Behind a 384-channel pipetting head sits the plate that joins it to its vertical lift, 150 a year, and it must keep the nozzles level while 600 N pushes up on them. With distances back from the nozzle array's centre and heights from the bench, the 133 mm wide pump block (height 212 to 234) and motor plate (320 to 330) bolt on at 48 mm, by M4 threads 22 and 59 mm to either side of centre, at heights 218 and 228 in the block and 325 in the plate; two rail runners, 58.8 high and 32 wide with M3 threads 25 mm square, present their faces at 56 mm, 30 mm left and right of centre at height 346; and the bracket of the lift's nut sits on top at height 390, with M4 screws 17 mm to either side. A cable tie mount for the pump's wires sits on the rear face, its M3 screw 51 mm left of centre at height 378. The mast's front face is 72 mm back, the array is 67.5 mm deep, and the lift travels 112 mm.

Pump and runners leave 8 mm between their faces, and a plain plate that thin is too soft. Between block and runners it would tilt by 600 x 52 x 83 / (69,000 x 5,675) = 6.6 mrad, or 0.45 mm across the nozzle array.

The free space lies between the two runners. A rib 24 mm wide and 15 mm deep runs there over the full height, 2 mm from each runner and 1 mm from the mast. It raises the section from 5,675 to about 48,000 mm⁴, and the tilt falls to about 0.06 mm across the array.

Plate and rib are milled from one piece of 6061-T6, so no joint between them can slip. Two of the motor plate's screws lie under the runners, so their heads are sunk into the rear face.  The nut bracket's M4 threads run down into the 8 mm top edge, with 2 mm of metal on either side.

The model, in build123d:

```python
"""Head slide."""

import math
from build123d import *

UP, DOWN, FRONT, BACK, RIGHT, LEFT = Rot(0, 0, 0), Rot(180, 0, 0), Rot(90, 0, 0), Rot(-90, 0, 0), Rot(0, 90, 0), Rot(0, -90, 0)
ABOVE, BELOW = (Align.CENTER, Align.CENTER, Align.MIN), (Align.CENTER, Align.CENTER, Align.MAX)
CUT = Mode.SUBTRACT


def row(pitch, count=2, middle=0):
    return [middle + pitch * (k - (count - 1) / 2) for k in range(count)]


def grid(xs, ys, zs, face=UP, frame=UP):
    """A place at each x, y and z (one size or several), looking the way of face."""
    xs, ys, zs = (v if isinstance(v, (list, tuple)) else [v] for v in (xs, ys, zs))
    return [frame * Pos(x, y, z) * face for x in xs for y in ys for z in zs]


HEIGHT = 648
BASE_TOP = 56
FRAME_Z = 597
BASE_SKIN = 8
FRAME_T = 10
CAP_WALL = 3
FRAME_TOP = FRAME_Z + FRAME_T
POST_FACE = 52
SHEET = 1.5
BRACKET_T = 2
DIAGONAL = Rot(0, 0, 45)
DECK_T = 4
PLACE_PITCH = 101
LOCATOR_T = 1.5
LEAF_X = (22.5, 40)
LEAF_T = 0.5
LEAF_WASHER_T = 0.3
STRIPPER_Z = 208
BLOCK_Z = 212
BLOCK_TOP = 234
SEAL_TOP = 240
PISTON_HEAD = 5
ASPIRATE, BLOW_OUT, EJECT = 16, 2, 13  # 16 of stroke draws 28 microlitres; the stripper runs down to the nozzles' ends
PISTON_Z = SEAL_TOP + EJECT + BLOW_OUT
DRIVE_Z, DRIVE_TOP, NUT_L, PLATE = PISTON_Z + PISTON_HEAD, PISTON_Z + 31, 18, 10
MOTOR_PLATE_Z = DRIVE_TOP + NUT_L + ASPIRATE
BLOCK_X = row(133)
BLOCK_Y = (-45, 48)
STRIPPER_COLUMNS = grid(row(118), row(54), 0)
GRIPPER_X = -150
SLIDE_Y, SLIDE_TOP, MAST_X, MAST_Y, MAST_TOP = (48, 56), 390, (-195.3, 84.3), (72, 90), 490.3
SLIDE_RIB, SLIDE_SCREW_X = 24, row(118) + row(44)
NECK_X = -39
LEG_X, LEG_Z = (-190.3, -96), 148.7  # the mast's leg closes the gripper housing at the rear
OVERRUN = 2
LIFT_X = (0, -165)
LIFT_Y = 38
LIFT_RAIL_X = (-30, 30, -165)
RUNNER_Z = 346
SHELF_Z = SLIDE_TOP + PLATE + NUT_L + OVERRUN
LIFT_RUNNERS = grid(LIFT_RAIL_X, MAST_Y[0], RUNNER_Z, FRONT * Rot(0, 0, 90))
LIFT_NUTS = grid(LIFT_X, LIFT_Y, SLIDE_TOP + PLATE)
COVER_WALL = 2.5
COVER_SCREW_Y = 78
JAW_BASE_Z = 234
JAW_X = (-14, 40)
JAW_Z = 219.25
JAW_T = 9.5
JAW_RUNNER_Y = 25
FINGER_T = 2.5
RAILS = {20: (17.5, 60, 6, 9.5, 8.5), 15: (10, 40, 3.5, 6, 4.5), 9: (6.5, 20, 3.5, 6, 3.5)}  # width: height, pitch, hole, counterbore, its depth
RUNNERS = {20: (77.5, 44, 4.6, 30, 36, 32, 5, 6), 15: (58.8, 32, 4, 16, 25, 25, 3, 4), 9: (28.9, 20, 2, 10, 10, 15, 3, 3)}  # length, width, gap, top, pitches, thread, depth
MOTORS = {23: (56.4, 56, 47.14, 38.1), 17: (42.3, 48, 31, 22)}  # NEMA size: side, length, screw pitch, pilot
END_STOP = 10
TIE_ARM = 9
BELT_T = 1.2
CHAIN_R = 28
CHAIN_H = 15
CHAIN_END = 20
X_CENTRES = 672
Y_CENTRES = 390
BEAM_Y = (58, 78)
BEAM_Z = (491, 567)
X_RAIL_Z = 553
X_BELT_Z = 519
FOOT_T = 30
Y_MOTOR_Y = 225
MOTOR_BLOCK_H = 35
SPACER_L = 8
IDLER_L = 13
X_IDLER = Pos(-X_CENTRES / 2, BEAM_Y[0], X_BELT_Z) * FRONT
Y_IDLER = Pos(0, Y_MOTOR_Y - Y_CENTRES, FRAME_Z) * Rot(0, 0, 90) * DOWN
CLAMP_T = 12
ARM_L = 110
ARMS = grid(row(716), BEAM_Y[0], 511, FRONT)
ANCHOR_X, Y_CHAIN_Y, CHAIN_SPAN = 278, -88, 2 * CHAIN_R + CHAIN_H + 1
TOWER_X = ANCHOR_X - CHAIN_SPAN
TRAY_X = (-270, 25)
BOARD_T = 1.6
CAP_PILLARS = grid(row(310, 3), row(200), HEIGHT - CAP_WALL)
HEAD_TIES = grid(-60, SLIDE_Y[1], 378, BACK)
CAP, BUTTON, SUNK, PAN, THUMB = "ISO4762 M", "ISO7380 M", "ISO10642 M", "ISO7045 M", "thumb screw M"
CLEARANCE, COUNTERBORE = {2: 2.2, 3: 3.4, 4: 4.5, 5: 5.5, 6: 6.6}, {3: 6.5, 4: 8, 5: 10, 6: 11}
SCREWS = {
    "Post screw": (CAP, 6, 25, BASE_SKIN - 1, grid(43.5, row(32), BASE_TOP, DOWN, DIAGONAL)),
    "Frame screw": (CAP, 6, 25, FRAME_T, grid(43.5, row(32), FRAME_Z, UP, DIAGONAL)),
    "Strip screw": (BUTTON, 3, 6, SHEET, grid(POST_FACE - SHEET, row(18), row(200, 3, 275), RIGHT, DIAGONAL)),
    "Fascia screw": (BUTTON, 4, 10, SHEET, grid(row(170, 3), 10.5, FRAME_Z, DOWN)),
    "Cap screw": (SUNK, 3, 8, CAP_WALL, CAP_PILLARS),
    "Deck screw": (BUTTON, 5, 10, DECK_T / 2, grid((-290, 206), (-225, 116), BASE_TOP)),
    "Locator screw": (BUTTON, 4, 6, LOCATOR_T, grid(0, row(PLACE_PITCH), 0)),
    "Leaf screw": (PAN, 2, 2, LEAF_T + LEAF_WASHER_T, grid(row(10, 2, sum(LEAF_X) / 2), 52, LOCATOR_T)),  # the washer keeps its tip off the deck
    "X rail screw": (CAP, 5, 20, 9, grid(row(RAILS[20][1], 12), 0, 0)),
    "Y rail screw": (CAP, 5, 18, 9, grid(row(RAILS[20][1], 5), 0, 0)),
    "Lift rail screw": (CAP, 3, 12, 5.5, grid(row(RAILS[15][1], 5), 0, 0)),
    "Jaw rail screw": (CAP, 3, 10, 3, grid(row(RAILS[9][1], 5), 0, 0)),
    "X runner screw": (CAP, 5, 18, 12.8, grid(*map(row, RUNNERS[20][4:6]), RUNNERS[20][3])),
    "Y runner screw": (CAP, 5, 35, FOOT_T, grid(*map(row, RUNNERS[20][4:6]), RUNNERS[20][3])),
    "Lift runner screw": (CAP, 3, 8, 4.5, grid(*map(row, RUNNERS[15][4:6]), RUNNERS[15][3])),
    "Jaw runner screw": (CAP, 3, 12, JAW_T, grid(*map(row, RUNNERS[9][4:6]), RUNNERS[9][3])),
    "Beam screw": (CAP, 6, 25, 13.5, grid(0, BEAM_Y[1], (544, 558), FRONT)),
    "Motor screw": (CAP, 4, 10, 5, grid(row(MOTORS[23][2]), row(MOTORS[23][2]), 0, DOWN)),
    "Jaw motor screw": (CAP, 3, 10, 6, grid(row(MOTORS[17][2]), row(MOTORS[17][2]), 0)),
    "Motor block screw": (CAP, 5, 12, 4.5, grid(0, row(43), MOTOR_BLOCK_H)),
    "X idler screw": (CAP, 5, 50, SPACER_L + IDLER_L, [X_IDLER]),
    "Y idler screw": (CAP, 5, 40, SPACER_L + IDLER_L, [Y_IDLER]),
    "Clamp screw": (CAP, 3, 30, 24, grid(row(8), CLAMP_T / 2, 0)),
    "Belt screw": (CAP, 3, 20, CLAMP_T + BELT_T, grid(row(21), -BELT_T, (7, 24), BACK)),
    "Trough screw": (BUTTON, 5, 10, BRACKET_T, [p * Pos(0, 0, ARM_L) for p in ARMS]),
    "Chain screw": (BUTTON, 3, 5, 2.5, grid(-CHAIN_END / 2, row(8), 0)),
    "Anchor screw": (BUTTON, 4, 10, BRACKET_T, grid(ANCHOR_X + 14, row(18, 2, Y_CHAIN_Y + 18), FRAME_TOP)),
    "Tower screw": (BUTTON, 4, 10, BRACKET_T, grid(row(12, 2, TOWER_X - 20), sum(BEAM_Y) / 2, BEAM_Z[1])),
    "Tow bracket screw": (BUTTON, 4, 10, BRACKET_T, grid(NECK_X, MAST_Y[0], row(12, 2, X_RAIL_Z), FRONT)),
    "End stop screw": (BUTTON, 5, 16, END_STOP + 1, [UP]),
    "Shelf screw": (CAP, 5, 30, MAST_Y[1] - MAST_Y[0], grid((-177, -153, -60, 40), MAST_Y[0], SHELF_Z + PLATE / 2, BACK)),
    "Nut screw": (CAP, 3, 10, 4, [Rot(0, 0, a) * Pos(10, 0) for a in range(45, 360, 90)]),
    "Nut bracket screw": (CAP, 4, 20, PLATE, grid(row(34), sum(SLIDE_Y) / 2 - LIFT_Y, -PLATE)),
    "Block screw": (CAP, 4, 12, 3.6, grid(SLIDE_SCREW_X, SLIDE_Y[0], (BLOCK_Z + 6, BLOCK_TOP - 6), BACK)),
    "Motor plate screw": (CAP, 4, 12, 3.6, grid(SLIDE_SCREW_X, SLIDE_Y[0], MOTOR_PLATE_Z + PLATE / 2, BACK)),
    "Seal plate screw": (CAP, 3, 8, 2.5, grid(row(30, 4), row(80), BLOCK_TOP)),
    "Piston plate screw": (CAP, 3, 12, 7.5, grid(row(120), row(74), DRIVE_Z) + grid(row(50), row(79), DRIVE_Z)),
    "Stripper screw": (SUNK, 3, 10, BLOCK_Z - STRIPPER_Z, [p * Pos(0, 0, BLOCK_Z) * DOWN for p in STRIPPER_COLUMNS]),
    "Housing screw": (BUTTON, 3, 8, COVER_WALL, grid(row(80), BLOCK_Y[0], MOTOR_PLATE_Z + PLATE / 2, FRONT)),
    "Thumb screw": (THUMB, 3, 8, COVER_WALL, grid(9, BLOCK_Y[0], 226, FRONT)),
    "Jaw base screw": (CAP, 4, 16, 8, grid((-26, 30), SLIDE_Y[0], JAW_BASE_Z + PLATE / 2, BACK)),
    "Finger screw": (SUNK, 3, 8, FINGER_T, grid(row(9), JAW_Z, 0)),
    "Spring screw": (CAP, 3, 16, 9, grid(JAW_X[0], JAW_RUNNER_Y, 0, LEFT)),
    "Shell screw": (SUNK, 3, 8, COVER_WALL + 0.2, grid((-29, 40), COVER_SCREW_Y, LEG_Z, DOWN) + grid(MAST_X[0] - GRIPPER_X, COVER_SCREW_Y, 476, LEFT) + grid(50, COVER_SCREW_Y, MAST_TOP)),
    "Cover screw": (SUNK, 3, 8, COVER_WALL + 0.2, grid(MAST_X[1], COVER_SCREW_Y, (275, 470), RIGHT) + grid(16, COVER_SCREW_Y, MAST_TOP)),
    "Panel screw": (SUNK, 3, 8, COVER_WALL + 0.2, grid(LEG_X[0] - GRIPPER_X, COVER_SCREW_Y, (185, 300), LEFT) + grid(MAST_X[0] - GRIPPER_X, COVER_SCREW_Y, 448, LEFT)),
    "Tray screw": (BUTTON, 4, 10, BRACKET_T, grid((TRAY_X[0] + 8, TRAY_X[1] - 8), (133, 250), FRAME_TOP)),
    "Supply screw": (BUTTON, 3, 4, BRACKET_T, grid(row(117), row(77), 0, DOWN)),  # the supply takes 2 of screw at most
    "Board screw": (BUTTON, 3, 6, BOARD_T, [UP]),
    "Mount screw": (BUTTON, 3, 6, 2, grid(TIE_ARM, 0, 0)),
    "Short mount screw": (BUTTON, 3, 5, 2, grid(TIE_ARM, 0, 0)),  # its thread is blind in the base's skin
}


def slab(xs, ys, zs, radius=0, mode=Mode.ADD):
    """A block between these sizes, with its upright corners rounded."""
    with BuildSketch(Plane.XY.offset(zs[0])) as plan:
        with Locations((sum(xs) / 2, sum(ys) / 2)):
            Rectangle(xs[1] - xs[0], ys[1] - ys[0])
        if radius:
            fillet(plan.vertices(), radius)
    extrude(plan.sketch, zs[1] - zs[0], mode=mode)


def holes(places, d, z0, z1):
    with Locations([p * Pos(0, 0, z0) for p in places]):
        Cylinder(d / 2, z1 - z0, align=ABOVE, mode=CUT)


def spots(screw, frames=(UP,)):
    return [frame * p for frame in frames for p in SCREWS[screw][4]]


def tapped(screw, frames=(UP,), depth=None):
    _, d, length, grip, _ = SCREWS[screw]
    holes(spots(screw, frames), d, -(depth or math.ceil(length - grip + 0.6 * d)), 0)


def cleared(screw, frames=(UP,), sink=0):
    standard, d, _, grip, _ = SCREWS[screw]
    holes(spots(screw, frames), CLEARANCE[d], 0, grip)
    if sink:
        holes(spots(screw, frames), COUNTERBORE[d], grip, grip + sink)
    if standard == SUNK:
        with Locations([p * Pos(0, 0, grip) for p in spots(screw, frames)]):
            Cone(0, 1.12 * d, 1.12 * d, align=BELOW, mode=CUT)


with BuildPart() as slide:
    slab(BLOCK_X, SLIDE_Y, (BLOCK_Z, SLIDE_TOP))
    slab(row(SLIDE_RIB), (SLIDE_Y[1], MAST_Y[0] - 1), (BLOCK_Z, SLIDE_TOP))  # keeps the nozzles level while tips are pressed on
    cleared("Lift runner screw", LIFT_RUNNERS[:2], sink=4)
    cleared("Block screw", sink=5)
    cleared("Motor plate screw", sink=5)
    tapped("Nut bracket screw", LIFT_NUTS[:1])
    tapped("Mount screw", HEAD_TIES, PLATE)

result = slide.part
```
